Hot air from a generator set's radiator leaves mostly through the canopy's end wall. Please design that wall, for 400 sets a year.

The opening is 900 wide and 890 high, between the skid below and the roof above. Measure from its middle.

- Side walls: each turns a flange 60 inward behind this panel, with M8 threads at 410 to the side and 385 up and down.
- Air: 0.87 m³/s at about 5 m/s, through the upper part.
- A hot, wrapped silencer stands 26 behind the wall's outer face, from 395 below the middle to 45 above it. No finger of 12 mm may get through to it.
- Sound-absorbing foam, 770 wide, is glued inside, except behind the air's openings and the silencer.

Rain may blow in, as the floor behind drains. People brush past this end and lean on it, so mind the edges.

The air needs 0.87/5, or 0.174 m², through openings too narrow for a finger. I cut 300 slots of 60 x 10 by laser, which gives just that. They stand in ten columns and thirty rows, from 23 below the middle to 393 above, with webs of 10 and 4 between them.

The panel is 1.9 mm DC01, 898 x 889, so it drops into the opening with 1 mm to each side and half a millimetre above and below its folds. Top and bottom edges fold in by 35 to stiffen it, and both folds lie above or below the silencer. They are 776 wide and pass between the side walls' flanges, which leave 780. The panel's sides stay flat, since those flanges back them.

Four 10 mm holes give the M8 bolts 1 mm of play each way to find their threads. Slots and outer edges are broken by 0.3 before painting, because people touch them.

CAD program (FreeCAD, mm):

```python
"""Discharge end panel."""

import FreeCAD as App
import Part
from FreeCAD import Vector

SKIN, SKIN_R = 1.9, 2
BEND = SKIN + SKIN_R
EDGE_BREAK = 0.3  # cut edges that a hand meets outside are brushed before coating
CLEAR = {4: 4.5, 5: 5.5, 6: 6.6, 8: 9, 10: 11, 12: 13.5}
WIDTH = 900
SKID_H = 180
EAVES = 1070
WALL_H = EAVES - SKID_H
FLANGE = 35
CORNER_FLANGE = 60
END_BOLT_IN, END_BOLT_PITCH = 40, 770
BAND_SLOT = (60, 10)
BAND_PITCH = (70, 14)
EXIT_Z, EXIT_COUNT = 185, (10, 30)  # height of the grille's middle above the panel's; columns and rows of slots
Z = Vector(0, 0, 1)


def corners(width, height, at=(0, 0)):
    return [(at[0] + i * width / 2, at[1] + k * height / 2) for i in (-1, 1) for k in (-1, 1)]


def grid_of(pitch, count, at=(0, 0)):
    return [(at[0] + (i - (count[0] - 1) / 2) * pitch[0], at[1] + (k - (count[1] - 1) / 2) * pitch[1]) for i in range(count[0]) for k in range(count[1])]


def trough(length, width, depth, z, r):
    """A solid block along x, with its two long lower edges rounded."""
    box = Part.makeBox(length, width, depth, Vector(-length / 2, -width / 2, z))
    lower = [e for e in box.Edges if abs(e.CenterOfMass.z - z) < 0.01 and abs(e.CenterOfMass.y) > 1]
    return box.makeFillet(r, lower)


def fold(length, width, depth, t, r):
    """Bent sheet, with a flange up along each side; r is the inside radius."""
    return trough(length, width, depth, 0, r + t).cut(trough(length, width - 2 * t, depth, t, r))


def cut_edges(shape, t):
    """Where the faces of a sheet meet its cut rims."""
    return [e for e in shape.Edges if abs(e.Length - t) > 0.01]


def openings(points, width, height, outside, inside, edge_break):
    """Like openings through a sheet that lies between two heights, with their edges broken outside."""
    r = height / 2
    x = width / 2 - r
    section = [
        Vector(x, 0, outside),
        Vector(x, -r - edge_break, outside),
        Vector(x, -r, outside + edge_break),
        Vector(x, -r, inside),
        Vector(x, 0, inside),
    ]
    face = Part.Face(Part.makePolygon(section + section[:1]))
    end = face.revolve(Vector(x, 0, 0), Z, 180)
    side = face.extrude(Vector(-2 * x, 0, 0))
    opening = end.multiFuse([side, end.rotated(Vector(), Z, 180), side.rotated(Vector(), Z, 180)]).removeSplitter()
    return [opening.translated(Vector(px, py, 0)) for px, py in points]


END_BOLTS = corners(WIDTH - 2 * END_BOLT_IN, END_BOLT_PITCH)


def end_panel(edge_break):
    width, height = WIDTH - 2, WALL_H - 1 - 2 * BEND
    sheet = Part.makeBox(width, height, SKIN, Vector(-width / 2, -height / 2, 0))
    sheet = sheet.makeChamfer(edge_break, cut_edges(sheet, SKIN))
    flanged = fold(WIDTH - 2 * CORNER_FLANGE - 4, WALL_H - 1, FLANGE, SKIN, SKIN_R)
    panel = sheet.fuse(flanged).removeSplitter()
    return panel.cut([Part.makeCylinder((CLEAR[8] + 1) / 2, SKIN + 2, Vector(x, y, -1)) for x, y in END_BOLTS])


panel = end_panel(EDGE_BREAK)
result = panel.cut(openings(grid_of(BAND_PITCH, EXIT_COUNT, (0, EXIT_Z)), *BAND_SLOT, 0, SKIN, EDGE_BREAK))
Part.show(result)
```
